A camera housing on a robot's mast tilts between two arms; a motor drives it on one side, and this part is the free pivot on the other, through which the camera's leads must also pass. Measured from the housing's inner wall face, there is a 12 mm hole through the 6 mm wall, then a 1 mm gap, then a plastic bush of 12 mm bore that ends at 16 mm. It carries half of a camera of under 1 kg through 135 degrees of tilt, in rain, with a bundle of leads about 3 mm thick that has to be sealed where it goes through; the yearly need is 120.

A hollow pivot lets the leads run along the tilt axis, where they only twist and never bend round a corner. The load is a few newtons, so the leads and their seal decide the bore, and strength doesn't.

I turn it from 303 stainless, which gives the plastic bush a smooth, rust-free surface. The outside is 11.95 mm for its whole length: it runs freely in the bush and leaves a thin gap for retaining compound in the housing's hole. No shoulder is needed, so it can be pushed in from outside.

The bore is 7 mm. That leaves room round the leads for a rubber lead-through plug, and a 2.5 mm wall. At 17 mm long, it starts flush with the inside of the wall, where nothing can catch the leads, and stands 1 mm out of the bush. Small chamfers ease both ends.

The model, in CadQuery:

```python
"""Trunnion."""

import cadquery as cq

EDGE = 0.5  # lead-in chamfers

trunnion = (
    cq.Workplane("XY")
    .circle(11.95 / 2)
    .circle(7 / 2)
    .extrude(17)
    .faces("<Z or >Z")
    .edges()
    .chamfer(EDGE)
)

result = trunnion
```
